Front wall of the welded steel column of a medical stand, on which a 190 kg carriage rides up and down. Heights are above the floor, x from the middle.

- Welded to a folded back 300 mm wide, to a foot plate at 27 mm and under a head plate at 1978 mm.
- Two profile rails, 28 mm wide, from 274 to 1978 mm at x ±122; 22 M8 screws each, from 286 mm up at 80 mm pitch. Their seats must be flat after welding.
- M8 screws also at (0, 311), (0, 1910) and (±70, 185); M8 × 1 sensors at (30, 413) and (30, 1803).
- Fall catch: two noses at x ±30, each 15 mm wide and 10 mm high, reach 6.5 mm in. They ride at 408 to 1628 mm, must find a hold within 25 mm, and press down with 25 kN each. Below 432 mm a stop takes over.
- Yearly need: 200.

One wall has to guide the carriage and catch it. I make it from 10 mm S235 plate, 300 × 1951 mm, because it is welded and because laser cutting makes the 98 catch slots without a tool.

The slots are 18 × 14 mm, which leaves the nose 1.5 mm a side and 4 mm in height. They stand 25 mm apart from 439 to 1639 mm, so the next hold is never further away than that. The web between two slots is 11 mm high. Its two ends shear at 25 kN / (2 × 11 × 10 mm), or 114 MPa. Under the nose the edge sees 25 kN / (15 × 6.5 mm), or 256 MPa, and may be marked by a catch.

Welding pulls the plate out of flat. Each rail therefore gets a bed 29 mm wide and 0.5 mm deep, milled afterwards, which still leaves 9.5 mm for the M8 threads. The beds run out past the top, and their lower end is rounded by the cutter.

The part in FreeCAD (millimetres):

```python
"""Column face. The flat front of the column, at its height above the floor; it carries the rails."""

import FreeCAD as App
import Part
from FreeCAD import Vector

HUB_LOW = 480
HUB_HIGH = 1700
LIFT_TRIP = 5  # the lift's end switches open so far before its stops, which leaves a stroke of 1210
RAIL_W = 28
RAIL_PITCH = 80
FLOOR_T = 12
COLUMN_W, COLUMN_TOP = 300, 1978
COLUMN_FACE_T = 10
FLANGE_T = 15
COLUMN_FOOT = FLOOR_T + FLANGE_T
LIFT_RAIL_X, LIFT_RAIL_FOOT, LIFT_RAIL_END, LIFT_RAIL_SCREWS = 122, 274, 12, 22
RAIL_BED, RAIL_BED_R = 0.5, 10.5  # milled after welding
LIFT_RAIL_HOLES = [(x, LIFT_RAIL_FOOT + LIFT_RAIL_END + k * RAIL_PITCH) for x in (-LIFT_RAIL_X, LIFT_RAIL_X) for k in range(LIFT_RAIL_SCREWS)]
STRIP_X = 30
LIFT_STOPS = (311, 1910)
HOLDER_Y = 185
HOLDER_SCREW_X = 70
LADDER_FIRST, LADDER_PITCH, LADDER_SLOTS, LADDER_SLOT = 439, 25, 49, (18, 14)  # for the fall catch
PAWL_TOP = 108
PAWL_NOSE = -72
LIFT_SWITCHES = (HUB_LOW + LIFT_TRIP + PAWL_NOSE, HUB_HIGH - LIFT_TRIP + PAWL_TOP)  # a pawl's nose and top are their targets


def block(x0, x1, y0, y1, z0, z1, r=0):
    """A box between the limits, its upright edges rounded by r."""
    box = Part.makeBox(x1 - x0, y1 - y0, z1 - z0, Vector(x0, y0, z0))
    if r:
        box = box.makeFillet(r, [e for e in box.Edges if e.BoundBox.ZLength > 0.1])
    return box


def holes(points, d, depth):
    """Drills through the plate at the points (x, y)."""
    return [Part.makeCylinder(d / 2, depth + 2, Vector(x, y, -depth - 1)) for x, y in points]


def rail_beds():
    # the beds run out over the column's top
    return [block(x - RAIL_W / 2 - 0.5, x + RAIL_W / 2 + 0.5, LIFT_RAIL_FOOT - RAIL_BED_R, COLUMN_TOP + 2 * RAIL_BED_R, -RAIL_BED, 1, RAIL_BED_R) for x in (-LIFT_RAIL_X, LIFT_RAIL_X)]


part = block(-COLUMN_W / 2, COLUMN_W / 2, COLUMN_FOOT, COLUMN_TOP, -COLUMN_FACE_T, 0)

slot = block(-LADDER_SLOT[0] / 2, LADDER_SLOT[0] / 2, -LADDER_SLOT[1] / 2, LADDER_SLOT[1] / 2, -COLUMN_FACE_T - 1, 1, 1.5)
part = part.cut([slot.translated(Vector(x, LADDER_FIRST + k * LADDER_PITCH, 0)) for x in (-STRIP_X, STRIP_X) for k in range(LADDER_SLOTS)])

part = part.cut(holes(LIFT_RAIL_HOLES + [(0, y) for y in LIFT_STOPS] + [(x, HOLDER_Y) for x in (-HOLDER_SCREW_X, HOLDER_SCREW_X)], 8, COLUMN_FACE_T))
part = part.cut(holes([(STRIP_X, y) for y in LIFT_SWITCHES], 8, COLUMN_FACE_T))
part = part.cut(rail_beds())

result = part
Part.show(result)
```
